Three of these are needed a year to close the top of an electronics case on a robot's back, between two upright side plates with 364 mm between their inner faces. Measured rearward from the case's back plate, the side plates have 4.5 mm holes at 25, 70 and 115 mm, all 4 mm below the top edge, and a printed hood begins at 175.5 mm. A small cable saddle, 34 × 8 mm with two screws 26 mm apart, sits in the middle of the upper face at 87.5 mm; people may lean on the piece with 250 N, and it stands in the rain.

The side plates' holes lie 4 mm below the edge, so an 8 mm plate puts its threads in mid-thickness. It measures 364 × 173.5 mm and has three M4 threads in each end, 13 mm deep. It also ties the case's sides together, which a thin folded lid would do less well.

Ten pockets from above, 6 mm deep, leave a 2 mm floor and take out most of the mass. Solid strips 22 mm wide remain at the ends for the threads. An 8 mm rib runs across the middle, just under the saddle, whose two M3 holes go into it.

Leaning is carried by the ribs over the 364 mm span. At the saddle's holes 250 N gives 21.1 N m on a section of 219 mm³, about 97 MPa, which 6061 takes easily.

The pockets hold a little rain, so the plate is anodised. It must also keep the rain out of the case. A plate of the full 175 mm would only butt against the back plate, and leave a slit of 0.5 mm open along the hood, right above the electronics. Silicone in that slit would tear, since leaning with 250 N bows the plate's middle by up to 250 × 364³ / (48 × 69,000 × 1,610) = 2.3 mm. So the plate stops 1 mm short of the back plate and of the hood, and closed-cell EPDM foam tape, 8 mm wide and 1.5 mm thick, is stuck along both edges. Squeezed to 1 mm, it slides on the back plate and the hood and stays shut. The two screwed ends, which only butt against the side plates, are bedded in neutral-cure silicone, corners included, and so are the saddle's two screws, whose holes go right through. Milling from plate needs no tooling, which suits three a year.

CAD program (CadQuery, mm):

```python
"""Pack top. x runs across the case from its middle, and y rearward, with the back plate's rear face at y = 155; the underside is at z = 0."""

import cadquery as cq

TAP_DEPTH = {3: 9, 4: 13, 5: 14, 6: 17, 8: 21, 10: 26}
BAY_DEEP = 6
TORSO_BACK = 150
BACK_THICK = 5
PACK_Y = 182
PACK_WALL = 8
HOOD_LIP = 330
GASKET_SQUEEZED = 1  # foam tape 8 x 1.5, stuck along the front and rear edges
PACK_FRONT = TORSO_BACK + BACK_THICK
PACK_LID_SCREWS = (180, 225, 270)
SADDLE_X, SADDLE_HOLES = (PACK_FRONT + HOOD_LIP) / 2, [(-13, 0), (13, 0)]


def pack_edge_threads(body, spots):
    """Blind threads that run inward from both side edges."""
    for sign in (-1, 1):
        threads = (
            cq.Workplane("YZ", origin=(sign * PACK_Y, 0, 0))
            .pushPoints([(y, PACK_WALL / 2) for y in spots])
            .circle(4 / 2)
            .extrude(-sign * TAP_DEPTH[4])
        )
        body = body.cut(threads)
    return body


front, rear = PACK_FRONT + GASKET_SQUEEZED, HOOD_LIP + 0.5 - GASKET_SQUEEZED  # the hood begins at HOOD_LIP + 0.5
bays = ((front + 4, SADDLE_X - 4), (SADDLE_X + 4, rear - 4))  # either side of the rib under the saddle

lid = cq.Workplane("XY", origin=(0, (front + rear) / 2, 0)).rect(2 * PACK_Y, rear - front).extrude(PACK_WALL)

for y0, y1 in bays:
    pockets = (
        cq.Workplane("XY", origin=(0, (y0 + y1) / 2, PACK_WALL - BAY_DEEP))
        .rarray(65, 1, 5, 1)
        .rect(60, y1 - y0)
        .extrude(BAY_DEEP)
        .edges("|Z")
        .fillet(5.5)
    )
    lid = lid.cut(pockets)

saddle_holes = (
    cq.Workplane("XY", origin=(0, SADDLE_X, 0))
    .pushPoints(SADDLE_HOLES)
    .circle(3 / 2)
    .extrude(PACK_WALL)
)
lid = lid.cut(saddle_holes)

lid = pack_edge_threads(lid, PACK_LID_SCREWS)

result = lid
```
